- Fixed spindle on which a front wheel hub of a small delivery vehicle turns.
- Datum: the outer face of the steering knuckle's web, which is 8 mm thick and has a 25.2 mm hole on the wheel's axis.
- Two 6205 bearings (25 x 52 x 15 mm, inner ring 33.6 mm over its shoulder) stand 5 to 20 and 39 to 54 mm out, with a spacer between their inner rings. The inner rings stand still and must slide on by hand.
- Beyond them come a 3 mm washer and an M20 x 1.5 lock nut, 12 mm high.
- The wheel's middle is 30 mm out and its radius 215 mm. In the worst bend the road pushes 2.8 kN up and 1.5 kN inward.
- Road spray; 400 a year.

The bend decides the strength. At the inner bearing's shoulder the moment is 1,500 N x 215 mm less 2,800 N x 25 mm, or 253 N m. A 25 mm section has 1,534 mm³, so the stress is 165 MPa. S355 carries that and can be welded into the knuckle without preheating. But in a sharp corner at the root of this shoulder, repeated bends could start a crack. So the root has a radius of 0.8 mm, which clears the 1 mm corner of the bearing's inner ring.

The spigot is 25 mm and reaches 12 mm back, so 4 mm stands proud inside the web for a weld. A collar 33 mm across and 5 mm long sits against the web and sets the first bearing. It stays just under the inner ring's 33.6 mm, so it can't touch the seal.

The seat is 24.99 mm, a sliding fit. It ends 1 mm short of the outer bearing's face, so the nut clamps the rings and not the shaft. A 17.6 mm relief lets the threading tool run out. Seat and thread are turned in one chucking, which keeps them true to each other.

CAD program (OpenSCAD, mm):

```openscad
// Stub axle. z runs outward from the vehicle's centre plane; the outer face of the knuckle's web is at z = 345 (WEB_U).

$fn = 96;

WEB_U = 345;
BEARING_6205 = [25, 33.6, 52, 15];
STUB_SEAT = 24.99;
ROOT_R = 0.8;  // at the inner bearing's shoulder; clears the 1 mm corner of its ring
FRONT_BEARINGS_U = [350, 384];

INNER_U = FRONT_BEARINGS_U[0];
OUTER_U = FRONT_BEARINGS_U[1];
WASHER_U = OUTER_U + BEARING_6205[3];

// Revolves a profile of [diameter, z] about the z axis.
module turned(profile) {
    rotate_extrude()
        polygon([for (p = profile) [p[0] / 2, p[1]]]);
}

// The fillet between a shoulder at z and the smaller diameter d above it, as [diameter, z].
function root_fillet(d, z, r) =
    [for (a = [270:-7.5:180]) [d + 2 * r * (1 + cos(a)), z + r * (1 + sin(a))]];

// From the bearing seat down to the relief and the M20 x 1.5 thread of a hub nut.
function spindle_end(d, shoulder) = [
    [d, shoulder - 0.5],
    [d - 1, shoulder],
    [17.6, shoulder],
    [17.6, shoulder + 3],
    [20, shoulder + 3],
    [20, shoulder + 17],
    [18, shoulder + 18],
    [0, shoulder + 18]
];

STUB_AXLE = concat(
    [
        [0, WEB_U - 12],
        [23, WEB_U - 12],
        [25, WEB_U - 11],
        [25, WEB_U],
        [33, WEB_U],
        [33, INNER_U]
    ],
    root_fillet(STUB_SEAT, INNER_U, ROOT_R),
    spindle_end(STUB_SEAT, WASHER_U - 1)
);

turned(STUB_AXLE);
```
